Sixty times a year we need the panel that closes the right flank of a drone's nose, between the nose cap, a hatch above, the belly skin and the side skin behind. With x from the nose tip and heights from the underside, its front edge runs from x 385 at height 417 mm to x 415 at the belly, its top follows a line up to height 454 at x 825, it ends at x 825 on the middle of a frame 6 mm thick, and below it meets the belly skin 150 mm from the centreline. The body's half width and lowest height are about 226 and 50 at x 430 and 256 and 26 at x 640; a floor supports the panel at heights 226 to 235, the closed space behind it must breathe, and it sees rain, sun and about 0.8 kPa.

Every edge of this panel is given, so what remains is how to make a curved sheet that wraps from the flank round under the belly. I form it in ASA, 1.5 mm thick, over a tool that it leaves sideways. The belly rises outward and the flank leans inward above its widest line, so nothing hooks on the tool.

The router then trims the slanted front and top in one side view. The top stays 0.5 mm below the hatch line, so that the hatch can lift. The other edges leave only a thin glue gap to their neighbours. The rear edge stops at the middle of the frame, and half the frame's thickness is left for the next skin.

A 6 mm hole at x 440, height 135, lets the space breathe. It is on the upright flank, where water runs past instead of standing.

The model, in build123d:

```python
"""Right cheek."""

import math
from bisect import bisect
from functools import cache
from build123d import *

LEFT, RIGHT = SIDES = (-1, 1)
BOND = 0.15  # glue line
SEAM = 1  # gap round a hatch
POD = [
    (0, 0, 348, 348, 0, 0, 0, 0),
    (30, 98, 278, 410, 30, 76, 12, 34),
    (120, 142, 178, 492, 48, 104, 22, 70),
    (260, 186, 98, 584, 62, 130, 30, 110),
    (430, 226, 50, 674, 70, 158, 34, 135),
    (640, 256, 26, 742, 72, 185, 36, 150),
    (850, 270, 20, 784, 72, 202, 36, 156),
    (1060, 274, 20, 801, 72, 212, 36, 160),
    (1300, 275, 20, 804, 72, 215, 36, 160),
    (2050, 275, 20, 804, 72, 215, 36, 160),
    (2400, 275, 20, 795, 72, 215, 34, 151),
    (2640, 270, 26, 786, 70, 208, 32, 144),
    (2880, 246, 76, 762, 64, 186, 30, 120),
    (3150, 194, 184, 708, 54, 142, 26, 88),
    (3450, 124, 356, 644, 46, 88, 24, 64),
    (3660, 82, 448, 610, 40, 52, 22, 54),
]
POD_WALL = 1.5
KEEL, ROOF = -0.5, 10.5  # where these lie on the way round a section
CAP_END = 386  # square to the hatch line
CHEEK_END = 825
BELLY_HALF = 150
HATCH_RISE = 4.8
HATCH = Plane((0, 0, 385)).rotated((0, -HATCH_RISE, 0))  # the nose hatch lies on this plane
CHEEK_VENT = (440, 135, 6)
X = Vector(1, 0, 0)


def on(at, z_dir, x_dir=None):
    """A place with its z axis along z_dir."""
    return Plane(origin=at, x_dir=x_dir, z_dir=z_dir).location


def block(x0, x1, y0, y1, z0, z1, mode=Mode.ADD):
    with Locations(((x0 + x1) / 2, (y0 + y1) / 2, (z0 + z1) / 2)):
        Box(abs(x1 - x0), abs(y1 - y0), abs(z1 - z0), mode=mode)


def pierce(places, d, reach=8):
    """Holes through a skin, along each place's z axis."""
    with Locations(*places):
        Cylinder(d / 2, 2 * reach, mode=Mode.SUBTRACT)


def outline(points, mode=Mode.ADD):
    add(facing_up(Wire.make_polygon(points)), mode=mode)


def facing_up(wire):
    face = Face(wire)
    return face if face.normal_at().Z > 0 else -face


def trim(waste, plane=Plane.XY):
    """Routs a sketch out of a formed skin, along the plane's normal."""
    extrude([plane * f for f in waste.faces()], amount=1000, both=True, mode=Mode.SUBTRACT)


def solve(f, lo, hi):
    """Where f changes sign between lo and hi."""
    rising = f(hi) > f(lo)
    for _ in range(32):
        mid = (lo + hi) / 2
        lo, hi = (lo, mid) if (f(mid) > 0) == rising else (mid, hi)
    return (lo + hi) / 2


def pod_sizes(x):
    """A row of POD at any x, on curves that never overshoot; they run with the root of x, which rounds the nose."""
    roots = [math.sqrt(row[0]) for row in POD]
    k = min(bisect(roots, math.sqrt(x)), len(POD) - 1) - 1
    h = roots[k + 1] - roots[k]
    t, sizes = (math.sqrt(x) - roots[k]) / h, []
    for i in range(1, 8):
        p, q, r = [(POD[j + 1][i] - POD[j][i]) / (roots[j + 1] - roots[j]) for j in (max(k - 1, 0), k, min(k + 1, len(POD) - 2))]
        m0, m1 = [2 * a * b / (a + b) if a * b > 0 else 0 for a, b in ((p, q), (q, r))]
        sizes.append((1 + 2 * t) * (1 - t) ** 2 * POD[k][i] + t * (1 - t) ** 2 * h * m0 + t * t * (3 - 2 * t) * POD[k + 1][i] + t * t * (t - 1) * h * m1)
    return sizes


@cache
def pod_net(x):
    """Control points of the section: shallow vee, chine, side, bevel, shoulder and crown."""
    w, keel, roof, r, shoulder, drop, bevel = pod_sizes(x)
    side = roof - keel - bevel - 1.6 * r
    lean = 0.045 * side
    half = [(0.2 * (w - r), keel), (w - 1.3 * r, keel + 0.13 * r), (w - 0.2 * r, keel + 0.27 * r), (w, keel + 1.3 * r), (w, keel + 1.1 * r + 0.4 * side),
            (w - 0.4 * lean, roof - bevel - 0.1 * side), (w - lean, roof - 0.82 * bevel), (0.7 * shoulder + 0.3 * (w - lean), roof - 0.84 * drop - 0.16 * bevel),
            (shoulder, roof - drop), (0.8 * shoulder, roof - 0.55 * drop), (0.35 * shoulder, roof)]
    return half + [(-y, z) for y, z in reversed(half)]


def pod_point(x, s):
    net, k, t = pod_net(x), math.floor(s), s % 1
    weights = ((1 - t) ** 3, 3 * t**3 - 6 * t * t + 4, -3 * t**3 + 3 * t * t + 3 * t + 1, t**3)
    return Vector(x, *(sum(w * net[(k - 1 + j) % len(net)][i] for j, w in enumerate(weights)) / 6 for i in (0, 1)))


def pod_normal(x, s):
    return (pod_point(x, s + 0.01) - pod_point(x, s - 0.01)).cross(pod_point(x + 0.1, s) - pod_point(x - 0.1, s)).normalized()


def pod_flank(x, z, side):
    """A place on the pod's side: z outward, x aft."""
    s = solve(lambda s: pod_point(x, s).Z - z, KEEL, ROOF)
    return pod_place(x, s if side > 0 else 2 * ROOF - s)


def pod_place(x, s):
    n = pod_normal(x, s)
    return on(pod_point(x, s), n, X - n * n.X)


def quartered(points):
    """A smooth ring through 44 points, in four edges."""
    curve = Edge.make_spline(points, periodic=True, parameters=list(range(45))).geom_adaptor()
    quarters = [([points[(k + j) % 44] for j in range(12)], [Vector(curve.DN(t, 1)) for t in (k, k + 11)]) for k in range(0, 44, 11)]
    return Wire([Edge.make_spline(*quarter, parameters=list(range(12)), scale=False) for quarter in quarters])


POD_STATIONS = [850 * (k / 30) ** 2 for k in range(1, 31)] + [850 + 62 * k for k in range(1, 46)] + [POD[-1][0] - 1]


@cache
def pod_body(depth, x0, x1, joint=KEEL):
    """The pod from before x0 to past x1, less depth all round. Its loft closes at joint, away from the panel that is cut from it."""
    stations = POD_STATIONS[max(bisect(POD_STATIONS, x0) - 2 - (depth > 0), 0):bisect(POD_STATIONS, x1) + 2 + (depth > 0)]
    rings = []
    for x in stations:
        points = [pod_point(x, s) - pod_normal(x, s) * depth for s in (joint + k / 2 for k in range(44))]
        if x in (stations[0], stations[-1]):
            flat = sum(p.X for p in points) / len(points)
            points = [Vector(flat, p.Y, p.Z) for p in points]
        rings.append(quartered(points))
    return Solid.make_loft(rings)


def pod_skin(x0, x1, keep, joint=KEEL, frame=Plane.XY, outer=0, inner=POD_WALL):
    """Adds what lies of the skin inside the box keep, in frame's coordinates."""
    add(frame.to_local_coords(pod_body(outer, x0, x1, joint)))
    block(*keep, mode=Mode.INTERSECT)
    add(frame.to_local_coords(pod_body(inner, x0, x1, joint)), mode=Mode.SUBTRACT)


def hatch_point(along, over):
    """x and z of a point in the nose hatch's frame."""
    p = HATCH.from_local_coords((along, 0, over))
    return p.X, p.Z


FAR = 1000


def cheek_waste():
    """The nose cap's and the hatch's share, seen from the side."""
    front, top = CAP_END + BOND / 2, -SEAM / 2
    with BuildSketch() as waste:
        outline([hatch_point(*p) for p in ((front, -420), (front, top), (900, top), (900, 80), (300, 80), (300, -420))])
    return waste.sketch


side = RIGHT

with BuildPart() as panel:
    pod_skin(CAP_END - 30, CHEEK_END, (CAP_END - 30, CHEEK_END - BOND / 2, side * (BELLY_HALF + BOND), side * FAR, 0, 470), ROOF + 5 * side)
    trim(cheek_waste(), Plane.XZ)
    pierce([pod_flank(*CHEEK_VENT[:2], side)], CHEEK_VENT[2])

result = panel.part
```
